Underside of a 100 g four-armed toy quadcopter. Datum: centre of the seam, z up, x rearward; u runs outward along the diagonal arms. Sizes in mm.
- Upper shell's rim, z 0: waist 64, arms 17 wide at u 87, 25 at u 106, ending at u 121.5.
- Drive plate, radius 10 at u 106 and 4.65 at u 96.2, rests at z −10.4; a 17.2 gear and a 16 wide shield pass below. Its tail, 1.2 thick with its top at z 0, is clamped between the shells at u 78.
- Shell screws 1.7 × 6 from below, u 45 and 78; guard screw 2 × 10 from above, u 118.
- Board 42 square, underside z −2.5: screws (±17.5, ±17.5), 1.7 peg holes ±(6.6, 18.9), switch (0, 16.4), downward socket (4, −17.6).
- Cell 42 × 25 × 8.5, changed from the rear by hand.
- Door 27.6 wide, with a latch tooth 3.8 wide at y −6 that catches at x 27.1; pin 1 × 30 at x 26.5, z −21.4.
- Lens 21 × 6.4, u 61; skid pegs 3.4 at (±27, ±27).
- Leads in each arm: two of 0.8 to the motor, on the side nearer the x axis; two of 0.6 to the light, on the other.
- 200,000 yearly; three side cores at most.

Nearly everything in the craft sits in this piece, so it is one ABS moulding with 1 mm walls, parted at the rim. The cell's bay runs sideways to the mould's opening and needs a side core. I taper the bay 0.55 degrees so that the core draws; at its narrow end it is 25.6 mm wide for the 25 mm cell. Two more cores form the hinge pin's holes.

A window of 15 × 13 mm in the bay's floor lets a thumb push the cell out, and three low keels beneath keep knocks off it. Each pod is a ring with a ledge for the drive plate, open in the middle for the gear.

Shell screws sit in wells, so short 6 mm screws reach the upper shell. Ribs along the walls end in tongues 1.2 mm above the seam, which locate that shell. Notched ribs beside the wells hold the leads below the seam: the motor's two of 0.8 mm are pinched in notches of 1.5 mm. The light's two leads take only 1.2 mm; in such a notch they would lie loose and could rise into the seam, so theirs are 1.1 mm wide. Four posts carry the board, and two pegs place it before it is screwed down.

The model, in build123d:

```python
"""Lower shell."""

import math
from functools import cache
from build123d import *

ARMS = (135, 45, -45, -135)  # degrees from x: front right, rear right, rear left, front left
ROTOR_U = 106
WALL = 1.0
DRAFT, FINE_DRAFT = 1.0, 0.6
UPPER_ROWS = [(22.5, 22.5, 16.7, 16.7, 0.42), (26, 19.5, 21, 13, 0.42), (31, 17, 28, 8.8, 0.42), (40, 14.4, 39, 5.2, 0.42),
              (50, 12.8, 50, 3.6, 0.42), (60, 11.4, 60, 2.9, 0.42), (70, 10.1, 70, 2.5, 0.44), (79, 9, 79, 2.4, 0.48),
              (87, 8.5, 87, 2.8, 0.55), (93, 9.5, 94, 3.9, 0.63), (99, 11.5, 100.5, 5.5, 0.72), (106, 12.5, 106.5, 6.4, 0.78),
              (113, 11.2, 111, 5.9, 0.8), (119, 6.7, 114.8, 3.6, 0.8), (121.5, 0, 116.2, 0, 0.8)]
DECK = (11.6, 6.1, 55)  # height at the centre and at the tips, and the radius over which it falls
BELLY_CREASE = [(17, 17), (21, 13.6), (28, 10.4), (39, 7.9), (50, 6.6), (60, 5.8), (70, 5.1), (79, 4.5), (87, 4.3), (94, 4.6),
                (100.5, 5.8), (106.5, 6.6), (111, 6), (114, 3.6), (115.2, 0)]
LOWER_ROWS = [(*row[:2], *crease, 0.78) for row, crease in zip(UPPER_ROWS, BELLY_CREASE)]
BELLY = (9.1, 7.1, 65)
MODULE, PINION_TEETH, GEAR_TEETH, CENTRE_ALLOWANCE = 0.3, 9, 56, 0.05
CENTRES = MODULE * (PINION_TEETH + GEAR_TEETH) / 2 + CENTRE_ALLOWANCE
MOTOR_U = ROTOR_U - CENTRES
PLATE_Z = -10.4
TAIL_T = 1.2
RING_Z, RING_R, RING_NOSE_R = -13.3, 11.2, 5.8
FOOT_W = 16
BAND_U = 110
BAND_R = 8
GUARD_SCREW_U, TIP_BOSS_Z = BAND_U + BAND_R, 1.6
BODY_SCREW, PILOT_D, BOSS_D, WELL_D = (1.7, 6), 1.35, 3.5, 3.8
ROOT_SCREW_U, NECK_SCREW_U = 45, 78
RIB_ROWS = (2, 4, 6)
BAY_FRONT, BAY_MOUTH, BAY_Z, BAY_W, BAY_H, BAY_DRAFT = -17.5, 28.5, -14.5, 25.6, 9.5, 0.55
ROOF_Z, THUMB_WINDOW = -8.3, (4, 19, 13)  # from x, to x, width
DOOR_X, DOOR_T, DOOR_W, HINGE_Z, HINGE_PIN = 25.3, 1.2, 27.6, -21.4, (1, 30)
HINGE_X, KEEL_Z = DOOR_X + DOOR_T, HINGE_Z - 1.7
HINGE_HOLE = HINGE_PIN[0]
LATCH_Y = -6
LATCH_X = HINGE_X + 0.6
BOARD_Z = -2.5
BOARD_HOLES = 17.5
BOARD_PEGS, BOARD_PEG_D = [(6.6, 18.9), (-6.6, -18.9)], 1.4
SWITCH_Y, SWITCH_TRAVEL, SWITCH_SLOT = 16.4, 2, 1.25
COMB_V = 4.4
COMB_SLOTS = (1.5, 1.1)  # for the motor's two leads of 0.8, and for the light's two of 0.6
COMB_DEPTH = 2.6
CELL_PLUG = (6.4, 4.6, 7, 4)
CELL_SOCKET = (4, -17.6)
LENS_U = 61
LENS_L = 21
LENS_R = 3.2
SKID_Y = 27
SKID_PEG = 3.4
SKID_PEG_L = 6.5
SKID_U = SKID_Y * math.sqrt(2)


def tan(degrees):
    return math.tan(math.radians(degrees))


def polar(r, degrees, u=0):
    return u + r * math.cos(math.radians(degrees)), r * math.sin(math.radians(degrees))


def post(x, y, d, root, tip, draft=DRAFT):
    """A drafted boss or core pin along z, d across at its tip."""
    wide, way = d / 2 + abs(tip - root) * tan(draft), Plane((x, y, root), (1, 0, 0), (0, 0, tip - root))
    return Solid.make_cone(wide, d / 2, abs(tip - root), way) if draft else Solid.make_cylinder(d / 2, abs(tip - root), way)


def rod(start, end, d):
    way = Vector(end) - Vector(start)
    return Solid.make_cylinder(d / 2, way.length, Plane(start, z_dir=way))


def block(x0, x1, y0, y1, z0, z1):
    return Solid.make_box(x1 - x0, y1 - y0, z1 - z0, Plane((x0, y0, z0)))


def oblong(x0, x1, y0, y1, z, r=0, grow=0):
    """A level rectangle with round corners."""
    face = Face(Wire.make_polygon([(x0 - grow, y0 - grow, z), (x1 + grow, y0 - grow, z), (x1 + grow, y1 + grow, z), (x0 - grow, y1 + grow, z)]))
    return (face.fillet_2d(r + grow, face.vertices()) if r else face).outer_wire()


def rib(x0, x1, y0, y1, root, tip, r=0, draft=DRAFT):
    """A drafted rib, pad or pocket along z, of that size at its tip."""
    return Solid.make_loft([oblong(x0, x1, y0, y1, root, r, abs(tip - root) * tan(draft)), oblong(x0, x1, y0, y1, tip, r)], True)


def prism(face, z0, z1):
    return Solid.extrude(Pos(0, 0, z0) * face, (0, 0, z1 - z0))


def slot(a, b, width):
    with BuildSketch() as shape:
        SlotCenterPoint((Vector(a) + Vector(b)) / 2, b, width)
    return shape.sketch.face()


def both(*solids, about=Plane.XZ):
    return [s for solid in solids for s in (solid, solid.mirror(about))]


def on_arms(*solids):
    return [Rot(0, 0, angle) * solid for angle in ARMS for solid in solids]


def height(crown, r):
    centre, tip, spread = crown
    return tip + (centre - tip) * math.exp(-(r / spread) ** 2.3)


def flank(row, crown, t):
    """A point on the flank, which curves from the rim (t = 0) to the crease (t = 1)."""
    u0, v0, u1, v1, full = row
    run, rise = 0.06 * t * (1 - t) + t * t, 2 * full * t * (1 - t) + t * t
    return Vector(u0 + (u1 - u0) * run, v0 + (v1 - v0) * run, height(crown, math.hypot(u1, v1)) * rise)


def contour(rows, crown, t, inset):
    """The flank's points from waist to tip, moved inward square to the skin."""
    line = [flank(row, crown, t) for row in rows]
    wider = [Vector(line[1].Y, line[1].X, line[1].Z), *line, Vector(line[-2].X, -line[-2].Y, line[-2].Z)]
    ups = [flank(row, crown, t + 0.01) - p for row, p in zip(rows, line)]
    alongs = [(c - b).normalized() + (b - a).normalized() for a, b, c in zip(wider, wider[1:], wider[2:])]
    return [p - up.cross(along).normalized() * inset for p, up, along in zip(line, ups, alongs)]


def half_arm(rows, points):
    """A curve through the points, square to the mirror planes at waist and tip."""
    steps = [0]
    for a, b in zip(rows, rows[1:]):
        steps.append(steps[-1] + math.hypot(b[0] - a[0] + b[2] - a[2], b[1] - a[1] + b[3] - a[3]) / 2)
    first, last = ((points[i] - points[j]).length / (steps[i] - steps[j]) for i, j in ((1, 0), (-1, -2)))
    return Edge.make_spline(points, [Vector(1, -1, 0).normalized() * first, Vector(0, -last, 0)], parameters=steps, scale=False)


@cache
def skin(side, inset=0):
    """The X-shaped body above (1) or below (-1) the seam, inset from its outside. An inset body reaches past the seam."""
    rows, crown = (UPPER_ROWS, DECK) if side > 0 else (LOWER_ROWS, BELLY)
    lines = [contour(rows, crown, t, inset) for t in (-0.1 if inset > 0 else 0, 0.3, 0.55, 0.8, 1.08)]
    lines[0] = [Vector(p.X, p.Y, -1 if inset > 0 else 0) for p in lines[0]]
    curves = [half_arm(rows, line) for line in lines]
    lid = half_arm(rows, [Vector(p.X, p.Y, 16) for p in lines[-1]])
    side_faces = [Shell.make_loft([Wire([c]) for c in part]).face() for part in (curves, (curves[-1], lid))]
    faces = [*on_arms(*both(*side_faces)), *(Face(Wire(on_arms(*both(curve)))) for curve in (curves[0], lid))]
    grid, sections = range(-99, 100, 11), []
    for x in grid:
        top = Edge.make_spline([(x, y, height(crown, math.hypot(x, y)) - inset) for y in grid], parameters=list(grid))
        sections.append(Wire([top, *Wire.make_polygon([top @ 1, (x, grid[-1], 20), (x, grid[0], 20), top @ 0], close=False).edges()]))
    body = Solid(Shell(faces)).fix().cut(Solid.make_loft(sections)).solid()
    return body if side > 0 else body.mirror(Plane.XY)


def teardrop(big, small, z):
    """The outline round a rotor's gear and its motor."""
    a = math.degrees(math.acos((small - big) / CENTRES))
    p, q = (*polar(big, a, ROTOR_U), z), (*polar(small, a, MOTOR_U), z)
    p2, q2 = (p[0], -p[1], z), (q[0], -q[1], z)
    return Wire([Edge.make_three_point_arc(p2, (ROTOR_U + big, 0, z), p), Edge.make_line(p, q),
                 Edge.make_three_point_arc(q, (MOTOR_U - small, 0, z), q2), Edge.make_line(q2, p2)])


def pod(*levels):
    """A teardrop-shaped body through (height, inset from the ring's outside)."""
    return Solid.make_loft([teardrop(RING_R - inset, RING_NOSE_R - inset, z) for z, inset in levels], True)


def bay_half(x, size):
    return size / 2 + (x - BAY_FRONT) * tan(BAY_DRAFT)


def bay(to=BAY_MOUTH + 1):
    """The cell's tunnel, which widens toward the door, and the door's seat."""
    def section(x, more=0):
        w, h = bay_half(x, BAY_W) + more, bay_half(x, BAY_H)
        return Wire.make_polygon([(x, -w, BAY_Z - h), (x, w, BAY_Z - h), (x, w, BAY_Z + h), (x, -w, BAY_Z + h)])
    return Solid.make_loft([section(BAY_FRONT), section(to)], True).fuse(Solid.make_loft([section(DOOR_X, 0.75), section(to, 0.75)], True)).clean()


def battery_box():
    def section(z, grow, sloped):
        corners = [(x, way * (bay_half(x, BAY_W) + WALL + grow), z - sloped * (x - BAY_FRONT) * tan(BAY_DRAFT))
                   for x, way in ((BAY_FRONT - WALL - grow, -1), (BAY_MOUTH - 1 + grow, -1), (BAY_MOUTH - 1 + grow, 1), (BAY_FRONT - WALL - grow, 1))]
        return Wire.make_polygon(corners)
    floor = BAY_Z - BAY_H / 2 - WALL
    box = Solid.make_loft([section(floor, 0, 1), section(-5, 0.3, 0)], True)
    box = box.fillet(0.9, [e for e in box.edges() if e.center().X < BAY_MOUTH - 3 and e.center().Z < -6])
    frame = rib(DOOR_X - 1.2, BAY_MOUTH - 0.2, -HINGE_PIN[1] / 2 - 0.1, HINGE_PIN[1] / 2 + 0.1, -5.2, KEEL_Z, 0.5)
    keels = [rib(BAY_FRONT + 3, end, y - 0.45, y + 0.45, floor + 0.3, KEEL_Z, 0.3) for y, end in ((-9, 18), (0, 0), (9, 18))]  # they keep knocks off the cell
    return box.fuse(frame, *keels, post(0, 0, 3, floor + 0.3, KEEL_Z, 5))


def lens_window(grow=0):
    return prism(slot((LENS_U - LENS_L / 2 + LENS_R, 0), (LENS_U + LENS_L / 2 - LENS_R, 0), 2 * (LENS_R + 0.15 + grow)), -12, -4)


WELLS = [(ROOT_SCREW_U, 0), (NECK_SCREW_U, -TAIL_T)]  # place, height of the top


def skid_seat():
    return -height(BELLY, SKID_U) - 0.6


def lower_outside():
    ring = pod((RING_Z, 0.35), (RING_Z + 0.5, 0), (-2, -0.25))
    body = skin(-1).fuse(battery_box(), *on_arms(ring, post(SKID_U, 0, SKID_PEG + 2.6, -7.8, skid_seat(), 5)))
    wells = [post(u, 0, WELL_D, -11, top - WALL) for u, top in WELLS]
    socket = post(SKID_U, 0, SKID_PEG + 0.1, -11, skid_seat() + SKID_PEG_L + 0.4, 0)
    under_ledge = pod((RING_Z - 1, WALL - 0.05), (PLATE_Z - WALL, WALL + 0.05))
    return body.cut(*on_arms(*wells, socket, under_ledge))


def lower_ribs(root):
    """Ribs on the walls, whose tongues stand into the upper shell and locate it."""
    ribs = []
    for k in RIB_ROWS:
        u, v = UPPER_ROWS[k][:2]
        ribs.append(rib(u - 0.35, u + 0.35, v - 3.2, v + 1, root, -0.05, draft=FINE_DRAFT))
    return both(*ribs)


def lead_combs():
    """Ribs beside the screw wells, on all arms. Their notches pinch the leads below the seam and away from the bosses: the motor's on the side nearer the x axis, the light's on the other."""
    notch = lambda u, width: rib(u - 1, u + 1, COMB_V - width / 2, COMB_V + width / 2, 1, -COMB_DEPTH)
    motor, light = (both(*(rib(u - 0.35, u + 0.35, 2.75, COMB_V + 2, -11, -0.05, draft=FINE_DRAFT).cut(notch(u, width)) for u, _ in WELLS))
                    for width in COMB_SLOTS)
    return [Rot(0, 0, angle) * comb for k, angle in enumerate(ARMS) for comb in motor[k % 2::2] + light[1 - k % 2::2]]  # the sides swap from arm to arm


def lower_tongues():
    tongues = [rib(u - 0.33, u + 0.33, v - 3.1, v - 1.45, -0.3, 1.2, draft=FINE_DRAFT) for u, v in (UPPER_ROWS[k][:2] for k in RIB_ROWS)]
    return on_arms(*both(*tongues))


def tip_boss():
    return post(GUARD_SCREW_U, 0, 3.7, -3.6, TIP_BOSS_Z, FINE_DRAFT)


def tip_pilot():
    return post(GUARD_SCREW_U, 0, 1.5, 2, -4, FINE_DRAFT)


def lower_room():
    pods = pod((PLATE_Z, WALL + 0.1), (-2, WALL - 0.1))
    over_bay = rib(BAY_FRONT + 0.2, BAY_MOUTH - 1.2, -BAY_W / 2, BAY_W / 2, -3, ROOF_Z, 1)
    room = skin(-1, WALL).fuse(over_bay, *on_arms(pods))
    wells = [post(u, 0, WELL_D + 1.8, -11, top) for u, top in WELLS]
    socket = post(SKID_U, 0, SKID_PEG + 2, -11, skid_seat() + SKID_PEG_L)
    board_u = BOARD_HOLES * math.sqrt(2)
    board_post = post(board_u, 0, BOSS_D + 0.3, -11, BOARD_Z).cut(post(board_u, 0, PILOT_D - 0.05, -2, -8, FINE_DRAFT))
    pegs = [post(x, y, BOARD_PEG_D + 0.8, -11, BOARD_Z).fuse(post(x, y, BOARD_PEG_D - 0.2, BOARD_Z, BOARD_Z + 1.9, 3)) for x, y in BOARD_PEGS]
    tip_web = rib(GUARD_SCREW_U - 1.6, 124, -1.5, 1.5, -8, -0.05, 1, FINE_DRAFT)
    return room.cut(*pegs, *on_arms(*wells, socket, board_post, tip_web, *lower_ribs(-11)), *lead_combs())


def lower_openings():
    gear_hole = pod((PLATE_Z - 2, 2), (PLATE_Z + 1, 2))
    foot_way = pod((PLATE_Z - 2, WALL + 0.13), (PLATE_Z + 1, WALL + 0.13)) & block(ROTOR_U + 3, 130, -FOOT_W / 2 - 0.3, FOOT_W / 2 + 0.3, -20, 0)
    screws = [post(u, 0, BODY_SCREW[0] + 0.25, top - 2, top + 1, 0) for u, top in WELLS]
    switch = block(-SWITCH_TRAVEL / 2 - SWITCH_SLOT, SWITCH_TRAVEL / 2 + SWITCH_SLOT, SWITCH_Y - SWITCH_SLOT, SWITCH_Y + SWITCH_SLOT, -12, -6)
    socket = prism(Face(oblong(-CELL_PLUG[0] / 2, CELL_PLUG[0] / 2, -CELL_PLUG[1] / 2, CELL_PLUG[1] / 2, 0, 0.1, 0.35)), -12, -6).translate(CELL_SOCKET)
    return [switch, socket, *on_arms(gear_hole.fuse(foot_way).clean(), lens_window(), *screws)]


def bay_windows():
    """Lightening in the roof, the notch for the door's latch, and a window in the floor where a thumb slides the cell out."""
    roof, (x0, x1, width) = (BAY_Z + BAY_H / 2 - 0.5, ROOF_Z + 1), THUMB_WINDOW
    return [prism(Face(oblong(BAY_FRONT + 3, 20, -10, 10, 0, 3)), *roof), block(DOOR_X - 0.3, LATCH_X + 0.15, LATCH_Y - 2.3, LATCH_Y + 2.3, *roof),
            prism(Face(oblong(x0, x1, -width / 2, width / 2, 0, 4)), KEEL_Z - 1, BAY_Z)]


def door_gap():
    return rib(DOOR_X - 0.8, BAY_MOUTH + 2, -DOOR_W / 2 - 0.2, DOOR_W / 2 + 0.2, HINGE_Z - 3, BAY_Z - 3, draft=FINE_DRAFT).fuse(
        rib(DOOR_X - 3, BAY_MOUTH, -DOOR_W / 2 - 0.15, DOOR_W / 2 + 0.15, HINGE_Z - 3, HINGE_Z + 0.6, draft=FINE_DRAFT)).clean()


def hinge_hole(d):
    return rod((HINGE_X, -20, HINGE_Z), (HINGE_X, 20, HINGE_Z), d)


@cache
def make_lower_shell():
    with BuildPart() as shell:
        add(lower_outside())
        add(lower_room(), mode=Mode.SUBTRACT)
        add([*lower_tongues(), *on_arms(tip_boss())])
        add([*lower_openings(), *on_arms(tip_pilot())], mode=Mode.SUBTRACT)
        add([bay(), *bay_windows(), door_gap(), hinge_hole(HINGE_HOLE)], mode=Mode.SUBTRACT)
    return shell.part


result = make_lower_shell()
```
